- Holds the socket of a drone's arming plug and two push buttons, in a well in the belly. 50 a year.
- Datum: x from the centre line, y forward, z up from the aircraft axis.
- Bars: two at x = ±51, underside at z = -59.5, tapped M3 at y = 416 and 460.
- The belly skin, at z = -108, has an opening of x ±27, y 409 to 467. It slides off forwards, and no wire may tie it to this piece.
- Socket: 30 x 14 x 20 mm, centred at y = 438. Two ears, 10 high, have M3 threads 38 apart in their rear face. The plug's grip stands 22 mm below the socket's face and must not pass the belly skin.
- Buttons: 12 mm barrels with 14 mm heads, for a 2 mm panel.
- A gloved hand pulls and pushes the plug.
- Showers reach the well.

Hanging the piece from the bars, and not from the skin, lets the skin come off with all wires in place. I print it in PA12 on its floor, which gives the sloping sides, floor and web in one piece.

The floor lies at z = -88 and is 2 mm thick, as the buttons need. The socket's face is then at -86, and the 22 mm grip ends flush with the belly. Sides about 2 mm thick rise to feet 3.5 mm thick under the bars, each held by two M3 screws.

A 3 mm web behind the socket takes two M3 screws into its ears. When the plug is pulled, the ears also bear on the floor beside the 31 x 15 mm opening, so the screws don't carry the pull alone.

The buttons sit ahead of the plug at x = ±17, y = 457, in 12.3 mm holes.

CAD program (build123d, mm):

```python
"""Arming bracket. The floor of the well. It hangs under the lower longerons, so that no power wire ties the shells to the frame."""

from build123d import *

FAR = 300  # reach of a cut that goes right through
GAP = 0.3
ARMING_Y, WELL_Y, WELL_HALF = 438, (409, 467), 27  # the arming plug in its well, with room for a finger on each side
BUTTONS = {"safety": (-17, 457), "power": (17, 457)}  # the two switches, in the same well
BAR = 8
BAR_X = 51
BAR_Z = 55.5
POWER_PLUG = (30, 14, 20)
POWER_EAR, POWER_EAR_PITCH = 10, 38
BRACKET_Z, BRACKET_FOOT, BRACKET_WEB, BRACKET_SCREWS_Y = -88, 3.5, 3, (416, 460)  # arming bracket
CLEAR = {2.5: 2.9, 3: 3.4, 4: 4.5}
PANEL_PUSH_BUTTON_BARREL = 12  # barrel thread, major diameter
PANEL_PUSH_BUTTON_PANEL = 2  # panel thickness that the buttons are made for
UP = (Align.CENTER, Align.CENTER, Align.MIN)
SIDES = (1, -1)


def facing(point, way):
    """The place at point whose z looks along way."""
    return Plane(origin=point, z_dir=way).location


def rod(d, point, way, length):
    return Solid.make_cylinder(d / 2, length, Plane(origin=point, z_dir=way))


def outline(points, grow=0.0):
    wire = Wire.make_polygon(points)
    return Face(wire.offset_2d(grow, kind=Kind.INTERSECTION) if grow else wire)


def along(pitch, axis):
    return [(s * pitch / 2, 0) if axis == "x" else (0, s * pitch / 2) for s in SIDES]


BRACKET_SCREWS = [(s * BAR_X, y) for y in BRACKET_SCREWS_Y for s in SIDES]
ARMING_Z = BRACKET_Z + PANEL_PUSH_BUTTON_PANEL  # the socket's face, on the bracket's floor
ARMING_HEADS = [facing((x, ARMING_Y - POWER_PLUG[1] / 2 - BRACKET_WEB, ARMING_Z + POWER_EAR / 2), (0, -1, 0)) for x, _ in along(POWER_EAR_PITCH, "x")]

wide, long, _ = POWER_PLUG
rear, front = WELL_Y
top, heel, toe = -BAR_Z - BAR / 2, BAR_X - BAR / 2, BAR_X + 5
foot = top - BRACKET_FOOT
under = [(WELL_HALF, BRACKET_Z), (heel, foot)]
half = [*under, (toe, foot), (toe, top), (heel - 0.5, top), (heel - 0.5, top - 1), (WELL_HALF - 1, ARMING_Z)]
with BuildPart() as bracket:
    with BuildSketch(Plane.XZ.offset(-front)):
        add(outline([(s * x, z) for s in SIDES for x, z in half[::s]]))
    extrude(amount=front - rear, dir=(0, -1, 0))
    with BuildSketch(Plane.XZ.offset(long / 2 - ARMING_Y)):  # web, which carries the socket
        add(outline([(s * x, z) for s in SIDES for x, z in under[::s]]))
        with Locations((0, ARMING_Z + POWER_EAR)):
            Rectangle(FAR, FAR, align=(Align.CENTER, Align.MIN), mode=Mode.SUBTRACT)
    extrude(amount=BRACKET_WEB, dir=(0, -1, 0))
    with Locations((0, ARMING_Y, BRACKET_Z)):
        Box(wide + 1, long + 1, PANEL_PUSH_BUTTON_PANEL, align=UP, mode=Mode.SUBTRACT)
    add([*(rod(PANEL_PUSH_BUTTON_BARREL + GAP, (x, y, BRACKET_Z), (0, 0, 1), PANEL_PUSH_BUTTON_PANEL) for x, y in BUTTONS.values()),
         *(rod(CLEAR[3], (x, y, top), (0, 0, -1), BRACKET_FOOT) for x, y in BRACKET_SCREWS),
         *(head * rod(CLEAR[3], (0, 0, 0), (0, 0, -1), BRACKET_WEB) for head in ARMING_HEADS)], mode=Mode.SUBTRACT)

result = bracket.part
```
